Four of these wheels carry and drive the two rubber tracks of a 5 kg indoor robot, 200 a year in all. The track is a 4 mm band with 3 mm lugs and a central row of 11 mm holes, 28.35 mm apart along its cord layer, which lies 2.15 mm above the band's inner face; that face must run at a radius of 52 mm, and nothing on the wheel may reach the floor at 59 mm. The wheel bolts against a 27 mm hub flange with four M3 threads on a 20 mm circle, centred by a spigot of 10 mm, and sees 33 N across its axle and a track pull of up to 27 N.

The cord layer runs at 54.15 mm, and 2π x 54.15 / 28.35 = 12, so the wheel has twelve teeth.

It is a flat disc routed from 6 mm acetal sheet, which slides well on rubber and needs no mould. Six millimetres leaves 2.5 mm each side across the middle of an 11 mm hole. The hole is round, so at the corners of a tooth's 7 mm root it would leave √(5.5² - 3.5²) - 3 = 1.2 mm, but the fillets take all of that: at the rim they widen the tooth to 9.8 mm, while the hole, 3 mm off its middle, is 2 x √(5.5² - 3²) = 9.2 mm long. So the hole's edge touches the feet of the fillets even when the track runs true. They are only 0.02 mm high there, but 1 mm of sideways wander lifts the edge 0.3 mm up them.

The teeth are 5.5 mm high, so they pass right through the 4 mm band, yet end at 57.5 mm, 1.5 short of the floor. They taper from 7 mm to 1.5 mm, to enter and leave the holes freely. If one tooth took the whole pull at its tip, the root would see 27 x 5.5 / (6 x 7² / 6) = 3 MPa, which is little for acetal. The roots have 2.5 mm fillets, which a router cutter can follow.

The 10.2 mm bore fits the spigot, and the screw heads are sunk in the outer face.

CAD program (CadQuery, mm):

```python
"""Wheel disc."""

from math import sqrt
import cadquery as cq

M3_CLEAR = 3.4
WHEEL_COUNTERSINK = 6.3  # ISO 15065, for cross-recessed M3 screws
WHEEL_D, WHEEL_T = 104, 6
TEETH, TOOTH_H, TOOTH_ROOT, TOOTH_TIP, TOOTH_FILLET = 12, 5.5, 7, 1.5, 2.5
WHEEL_PCD = 20
WHEEL_SCREWS = 4
WHEEL_BORE = 10.2


def wheel_blank():
    r = WHEEL_D / 2
    root = sqrt(r ** 2 - (TOOTH_ROOT / 2) ** 2)
    tooth = (
        cq.Workplane("XY")
        .polyline([
            (root - 1, 0),
            (root, -TOOTH_ROOT / 2),
            (r + TOOTH_H, -TOOTH_TIP / 2),
            (r + TOOTH_H, TOOTH_TIP / 2),
            (root, TOOTH_ROOT / 2),
        ])
        .close()
        .extrude(WHEEL_T)
    )
    blank = cq.Workplane("XY").circle(r).extrude(WHEEL_T)
    for i in range(TEETH):
        blank = blank.union(tooth.rotate((0, 0, 0), (0, 0, 1), i * 360 / TEETH))
    return (
        blank.edges("|Z")
        .filter(lambda e: sqrt(e.Center().x ** 2 + e.Center().y ** 2) < r + 0.1)
        .fillet(TOOTH_FILLET)
    )


disc = (
    wheel_blank()
    .faces(">Z").workplane(origin=(0, 0, 0))
    .hole(WHEEL_BORE)
    .faces(">Z").workplane(origin=(0, 0, 0))
    .polarArray(WHEEL_PCD / 2, 0, 360, WHEEL_SCREWS)
    .cskHole(M3_CLEAR, WHEEL_COUNTERSINK, 90)
)

result = disc
```
